Front half of a current transformer's upper case. Datum: middle of the closed unit's base, on the seam; depths run forward from there.

- Rear half: joined for good; stepped rim, 1 wide, 0.7 deep.
- Bar, 660 V: 30 high, 20 thick, standing on z 31.5.
- Core: 22 deep, 73 long, yoke z 67.5 to 82.5, pushed up with 41 N.
- Bobbins: 25.5 x 35.6, z 35.2 to 60.2, x ±29. Core legs 15 wide enter from below.
- Lower case: 89 long, top z 31.5, inner faces at x ±42.5 and depth 14. Pins of 4 mm at x ±37.5, z 13 hold us down.
- Terminal block: 22.8 x 12.8, 26 deep, centred x -25, z 92.5. Wire from the left at z 91, depth 11; M3 screws from above at x -31.5 and -25.5.
- Cover: 35 x 28 on z 110.5, x -25; hooks reach in to 8.1 from its centre, 8.7 down. It needs a seal point.

20,000 a year.

Insulation, a snap fit and a lasting load point to flame-retardant polycarbonate, moulded with 2 mm walls. The main pull is square to the seam; slides form the top recess and the wire entry.

The body is 20 mm deep from the seam up to z 79.5, to hold the bobbins, and 16 mm above. The window is 22 mm wide and ends at z 64. Ribs at x ±8 take the core's thrust over the yoke.

Two tongues, 2.4 mm thick, reach down to the pins. Each carries about 10 N, which on 1.6 mm of straight hole is 1.6 MPa. Their edges are bevelled and their noses round, so the case can start a little askew. The openings for the core legs slope inwards for the same reason.

The wire duct narrows from 5.5 x 6 to 4 x 4 mm. This half of the barrier between the poles is undercut at its ends for the cover's hooks and carries half the lug, with a 1.6 mm seal hole. A lip with a sharp ridge makes the ultrasonic weld.

The part in CadQuery (millimetres):

```python
"""Upper front shell."""

import cadquery as cq
from math import cos, radians, sin, tan

WIDTH, HEIGHT, DEPTH, BAND_DEPTH = 89, 111, 32, 40
LOWER_TOP, UPPER_BOTTOM, BAND_TOP = 31.5, 33, 79.5
WINDOW_W, WINDOW_TOP = 22, 64  # CT window for a 30 bar on edge, up to 20 thick
WALL, DRAFT = 2, 0.6
EDGE_R = 0.8
CORNER_R = 1.2
OPENING_R = 0.5
PLAY, SIDES = 0.2, (-1, 1)
RIB, PARTITION, INNER_R = 1.1, 1.4, 0.4
LIP_W, LIP_H = 0.9, 0.7  # stepped rim of the ultrasonic weld
DIRECTOR_W, DIRECTOR_H, DIRECTOR_FLANK = 0.4, 0.3, 30  # hidden ridge on the lip that melts in the weld; it is drawn as moulded, into the other shell
STOP_W, STOP_L = 1.2, 16  # pads in the gap between the sections, which meet the rims when the screw holes are in line
END_IN, FACE_IN, BAND_IN = WIDTH / 2 - WALL, DEPTH / 2 - WALL, BAND_DEPTH / 2 - WALL
SCREW_X, SCREW_Z, SCREW_HOLE = 37.5, 13, 4.4
COUNTERSINK = 0.4
TONGUE_T, TONGUE_R, TONGUE_IN, TONGUE_SLANT = 2.4, 4.5, 23, 40
TONGUE_RELIEF = 4  # degrees that its outer edge leans away from the lower case's end wall
BEVEL_L, BEVEL_IN, BEVEL_OUT = 1.7, 1.2, 0.6  # round each tongue, toward the core and toward the case
PAD = 0.2  # land behind each tongue, drafted toward the seam
TONGUE_OUT, TONGUE_BACK = SCREW_X + TONGUE_R, FACE_IN - PLAY - TONGUE_T
TONGUE_EDGE = TONGUE_BACK + BEVEL_IN
CORE_BUILD = 15
CORE_STRIP = 22
EYE_W = 43
EYE_TOP = 67.5
CORE_PLAY = 0.4  # room on each side of the core as wound
CHAMFER, LEAD_IN_ANGLE = 0.6, 25  # lead-ins for the tongues and the core's ends
UPPER_RIB_X = 8
THRUST_RIB = 6
LEG_X = (EYE_W + CORE_BUILD) / 2
CORE_TOP = EYE_TOP + CORE_BUILD
BOBBIN_H = 25
BORE_PLAY = 0.7
BOBBIN_Z = UPPER_BOTTOM + WALL + PLAY
COVER_X, ENTRY_Y, ENTRY_Z, ENTRY_W, ENTRY_H = -25, 11, 91, 5.5, 6
TERMINAL_L = 20
TERMINAL_H = 10
TUNNEL_D = 3.5
TUNNEL_Z = 3.5
THROAT = 4
CLAMP_XS = (-6.5, -0.5)
CLAMP_HOLE = 4
TERMINAL_Z = ENTRY_Z - TUNNEL_Z
HOLDER_L, HOLDER_H, HOLDER_Z = TERMINAL_L + 2 * PARTITION, TERMINAL_H + 2 * PARTITION, TERMINAL_Z + TERMINAL_H / 2
POCKET_PLAY = 0.15
WELL_L = 22
POCKET_L, POCKET_H = HOLDER_L + 2 * POCKET_PLAY, HOLDER_H + 2 * POCKET_PLAY
WELL_FLOOR = HOLDER_Z + POCKET_H / 2 + RIB
SEAT_Z, SEAT_END = 110.5, 32.5
COVER_L = 35
COVER_W = 28
COVER_R = 1.5
TAB_W = 8
TAB_DROP = 3
NAIL_GAP = 0.7  # under each tab, to lift the cover by
CUP_DROP = 2
CUP_WALL = 1.2
LUG_W, LUG_T, LUG_TOP = 5, 2.6, 113.5
SEAL_D, SEAL_Z = 1.6, 109.8  # hole for the sealing wire
HOOK_X = 8.8
BARB = 0.7
BARB_DROP = 8.7
BARB_ANGLE = 60
BARB_RISE = BARB / tan(radians(BARB_ANGLE))


def span(plane, u0, u1, v0, v1, length, taper):
    """A drafted block on a workplane, between two pairs of edges; a positive taper narrows it."""
    width, height = abs(u1 - u0), abs(v1 - v0)
    shrink = 2 * abs(length) * tan(radians(taper))
    return (
        plane.center((u0 + u1) / 2, (v0 + v1) / 2)
        .rect(width, height)
        .workplane(offset=length)
        .rect(width - shrink, height - shrink)
        .loft(ruled=True)
    )


def column(plane, middle, width, v0, v1, length, taper):
    """A drafted block about an upright centre line."""
    return span(plane, middle - width / 2, middle + width / 2, v0, v1, length, taper)


def slab(z0, z1, depth):
    """The front half of one tier of the case, solid."""
    outline = cq.Sketch().rect(WIDTH, z1 - z0).vertices().fillet(CORNER_R).reset()
    return (
        cq.Workplane("XZ", origin=(0, 0, (z0 + z1) / 2))
        .placeSketch(outline)
        .extrude(depth / 2, taper=DRAFT)
        .faces("<Y")
        .edges()
        .fillet(EDGE_R)
    )


def room_outline(growth):
    """The outline of the upper shell's hollow, grown by a distance."""
    bottom, top = UPPER_BOTTOM + WALL - growth, SEAT_Z - WALL + growth
    window_top = WINDOW_TOP + WALL - growth
    outline = (
        cq.Sketch()
        .push([(0, (bottom + top) / 2)])
        .rect(2 * (END_IN + growth), top - bottom)
        .reset()
        .push([(0, window_top / 2)])
        .rect(WINDOW_W + 2 * (WALL - growth), window_top, mode="s")
        .reset()
        .vertices(">>Y[1]")
        .fillet(WALL - growth)
        .reset()
        .vertices("<Y")
        .fillet(INNER_R + growth)
        .reset()
    )
    if growth > 0:
        outline = outline.vertices(">Y").fillet(growth).reset()
    return outline


def plug(y0, growth0, y1, growth1):
    """A solid with the hollow's outline, between two depths, each with its own growth."""
    sections = [
        room_outline(growth).moved(cq.Location((0, 0, -y)))
        for y, growth in ((y0, growth0), (y1, growth1))
    ]
    return cq.Workplane("XZ").placeSketch(*sections).loft(ruled=True)


def lip():
    """The front shell's side of the weld: a lip with a sharp ridge of 60 degrees."""
    outer, inner = (LIP_W + DIRECTOR_W) / 2, (LIP_W - DIRECTOR_W) / 2
    flank, crest = DIRECTOR_H * tan(radians(DIRECTOR_FLANK)), LIP_H + DIRECTOR_H
    ridge = plug(LIP_H, outer, crest, outer - flank).cut(plug(LIP_H, inner, crest, inner + flank))
    return plug(0, LIP_W, LIP_H, LIP_W).cut(plug(0, 0, LIP_H, 0)).union(ridge)


def upper_room():
    """The hollow of the front upper shell, before its ribs."""
    room = plug(0, 0, -BAND_IN, -BAND_IN * tan(radians(DRAFT)))
    band = cq.Workplane("XZ", origin=(0, -BAND_IN, 0))
    return room.cut(column(band, 0, WIDTH, BAND_TOP - WALL - PLAY, HEIGHT, FACE_IN - BAND_IN, DRAFT))


def core_openings():
    """Where the lower core's ends enter the upper shell; the sides slope in to the bobbin's chamfer."""
    half, floor = CORE_BUILD / 2 + BORE_PLAY + CHAMFER, UPPER_BOTTOM + WALL
    outline = (
        cq.Sketch()
        .push([(side * LEG_X, floor) for side in SIDES])
        .trapezoid(2 * (half + 2 * WALL * tan(radians(LEAD_IN_ANGLE))), 4 * WALL, 90 - LEAD_IN_ANGLE)
        .reset()
    )
    return (
        cq.Workplane("XZ", origin=(0, WALL, 0))
        .placeSketch(outline)
        .extrude(WALL + TONGUE_EDGE, taper=DRAFT)
    )


def top_openings():
    """Recess, terminal well, notch for the cover's tab and holes for the terminal screws."""
    seat_start = COVER_X - COVER_L / 2 - PLAY
    openings = (
        cq.Workplane("XY", origin=((seat_start + SEAT_END) / 2, 0, SEAT_Z))
        .rect(SEAT_END - seat_start, COVER_W + 2 * PLAY)
        .extrude(LUG_TOP - SEAT_Z)
        .edges("|Z")
        .fillet(COVER_R)
    )
    for width, front, floor in ((WELL_L, FACE_IN, WELL_FLOOR), (TAB_W + 2 * PLAY, BAND_IN, SEAT_Z - TAB_DROP - NAIL_GAP)):
        plane = cq.Workplane("XY", origin=(0, 0, floor))
        openings = openings.union(column(plane, COVER_X, width, -front, WALL, LUG_TOP - floor, -DRAFT))
    holes = (
        cq.Workplane("XY", origin=(0, 0, WELL_FLOOR))
        .pushPoints([(COVER_X + x, -ENTRY_Y) for x in CLAMP_XS])
        .circle(CLAMP_HOLE / 2)
        .extrude(-PARTITION)
    )
    return openings.union(holes)


def wire_entry():
    """The funnel from the end wall to the terminal."""
    mouth = cq.Sketch().rect(ENTRY_W, ENTRY_H).vertices().fillet(OPENING_R).reset()
    throat = cq.Sketch().rect(THROAT, THROAT).vertices().fillet(TUNNEL_D / 2).reset()
    length = COVER_X - WELL_L / 2 + WIDTH / 2
    return (
        cq.Workplane("YZ", origin=(-WIDTH / 2, -ENTRY_Y, ENTRY_Z))
        .placeSketch(mouth, throat.moved(cq.Location((0, 0, length))))
        .loft()
    )


def tongue_outline(depth, inset):
    """The tongue's outline at one depth, set in from all its edges but the root."""
    root, edge, radius = UPPER_BOTTOM + WALL, TONGUE_IN + inset, TONGUE_R - inset

    def nose(angle):
        return SCREW_X + radius * cos(radians(angle)), SCREW_Z + radius * sin(radians(angle))

    (x0, z0), (x1, z1) = nose(TONGUE_RELIEF), nose(TONGUE_SLANT - 180)
    return (
        cq.Workplane("XZ", origin=(0, -depth, 0))
        .moveTo(x0 - (root - z0) * tan(radians(TONGUE_RELIEF)), root)
        .lineTo(x0, z0)
        .threePointArc(nose((TONGUE_RELIEF + TONGUE_SLANT - 180) / 2), (x1, z1))
        .lineTo(edge, z1 + (x1 - edge) / tan(radians(TONGUE_SLANT)))
        .lineTo(edge, root)
        .close()
        .val()
    )


def tongue():
    """Reaches down beside the lower core to a thumb screw. Only its round nose guides lengthwise, so a section that starts a little askew doesn't wedge."""
    front = TONGUE_BACK + TONGUE_T
    sections = ((TONGUE_BACK, BEVEL_L), (TONGUE_EDGE, 0), (front - BEVEL_OUT, 0), (front, BEVEL_L))
    blade = cq.Solid.makeLoft([tongue_outline(depth, inset) for depth, inset in sections], True)
    hole = cq.Workplane("XZ").center(SCREW_X, SCREW_Z).circle(SCREW_HOLE / 2).extrude(DEPTH / 2)
    return (
        cq.Workplane(obj=blade)
        .cut(hole)
        .edges(cq.selectors.RadiusNthSelector(0))
        .chamfer(COUNTERSINK)
    )


seam = cq.Workplane("XZ")

shell = slab(WINDOW_TOP, HEIGHT, DEPTH).union(slab(UPPER_BOTTOM, BAND_TOP, BAND_DEPTH))
shell = shell.cut(column(seam, 0, WINDOW_W, LOWER_TOP, WINDOW_TOP, BAND_DEPTH / 2, -DRAFT))
shell = (
    shell.faces("<Y")
    .edges(cq.selectors.BoxSelector((-WINDOW_W, -BAND_DEPTH, LOWER_TOP), (WINDOW_W, 0, WINDOW_TOP + WALL)))
    .fillet(OPENING_R)
)
shell = shell.cut(upper_room())

# Ribs under the yoke, and beside the legs over the bobbins
yoke_rib = column(seam, UPPER_RIB_X, RIB, WINDOW_TOP + WALL / 2, EYE_TOP - 2 * CORE_PLAY, BAND_IN, -DRAFT)
leg_rib = span(
    seam,
    LEG_X + CORE_BUILD / 2 + BORE_PLAY,
    END_IN + WALL / 2,
    BOBBIN_Z + BOBBIN_H + PLAY,
    BOBBIN_Z + BOBBIN_H + PLAY + RIB,
    BAND_IN,
    -DRAFT,
)
for rib in (yoke_rib, leg_rib):
    shell = shell.union(rib).union(rib.mirror("YZ"))

# Ribs that take the spring's thrust from the yoke and centre it
thrust_rib = column(seam, UPPER_RIB_X, RIB, BAND_TOP - WALL / 2, CORE_TOP + THRUST_RIB, FACE_IN, -DRAFT)
shell = shell.union(thrust_rib).union(thrust_rib.mirror("YZ"))
shell = shell.cut(
    column(seam, 0, WINDOW_W, EYE_TOP, CORE_TOP + CORE_STRIP / 2 * tan(radians(DRAFT)), CORE_STRIP / 2 + CORE_PLAY, DRAFT)
)

# Terminal box and wire duct; the holder's pocket opens toward the seam, with a gap for the leads
shell = shell.union(
    column(seam, COVER_X, POCKET_L + 2 * PARTITION, HOLDER_Z - POCKET_H / 2 - PARTITION, SEAT_Z - WALL / 2, FACE_IN, -DRAFT)
)
duct_y = ENTRY_Y - ENTRY_W / 2 - RIB
shell = shell.union(
    span(
        cq.Workplane("XZ", origin=(0, -duct_y, 0)),
        -END_IN - WALL / 2,
        COVER_X,
        ENTRY_Z - ENTRY_H / 2 - RIB,
        ENTRY_Z + ENTRY_H / 2 + RIB,
        FACE_IN - duct_y,
        -DRAFT,
    )
)
shell = shell.cut(column(seam, COVER_X, POCKET_L, HOLDER_Z - POCKET_H / 2, HOLDER_Z + POCKET_H / 2, FACE_IN, DRAFT))
shell = shell.cut(
    span(seam, COVER_X, COVER_X + POCKET_L / 2 + WALL, ENTRY_Z - ENTRY_H / 2, ENTRY_Z + ENTRY_H / 2, FACE_IN, DRAFT)
)

shell = shell.union(lip())

# Stop pad at the left end; the one at the right stands on the lower case
shell = shell.union(span(seam, -END_IN - STOP_W, -END_IN, LOWER_TOP, UPPER_BOTTOM + WALL / 4, STOP_L / 2, DRAFT))

# Tongues and the lands behind them
land = span(seam, LEG_X, TONGUE_OUT - PLAY, UPPER_BOTTOM - PAD, UPPER_BOTTOM + WALL / 4, TONGUE_EDGE, -DRAFT)
shell = shell.union(land).union(land.mirror("YZ"))
for opening in (core_openings(), top_openings(), wire_entry()):
    shell = shell.cut(opening)
blade = tongue()
shell = shell.union(blade).union(blade.mirror("YZ"))

# Barrier between the terminals: the cover's hooks catch under its ends, the sealing lug stands on it
nose_x, waist_z, shoulder = HOOK_X - PLAY, SEAT_Z - BARB_DROP, SEAT_Z - CUP_DROP - CUP_WALL - PLAY
half = [
    (nose_x - BARB, WELL_FLOOR),
    (nose_x - BARB, waist_z - PLAY / 4),
    (nose_x, waist_z + BARB_RISE - PLAY / 4),
    (nose_x, shoulder),
    (LUG_W / 2, shoulder),
    (LUG_W / 2, LUG_TOP - LUG_W / 2),
]
barrier = (
    cq.Workplane("XZ", origin=(COVER_X, 0, 0))
    .polyline(half)
    .threePointArc((0, LUG_TOP), (-LUG_W / 2, LUG_TOP - LUG_W / 2))
    .polyline([(-x, z) for x, z in half[-2::-1]], includeCurrent=True)
    .close()
    .moveTo(0, SEAL_Z)
    .circle(SEAL_D / 2)
    .extrude(LUG_T / 2)
)
# Its front face leans back from the floor of the well
lean_top = LUG_TOP + WALL
lean = (lean_top - WELL_FLOOR) * tan(radians(DRAFT))
leaning = (
    cq.Workplane("YZ", origin=(COVER_X, 0, 0))
    .polyline([(WALL, WELL_FLOOR), (-LUG_T / 2, WELL_FLOOR), (-LUG_T / 2 + lean, lean_top), (WALL, lean_top)])
    .close()
    .extrude(WELL_L / 2, both=True)
)
shell = shell.union(barrier.intersect(leaning))

result = shell
```
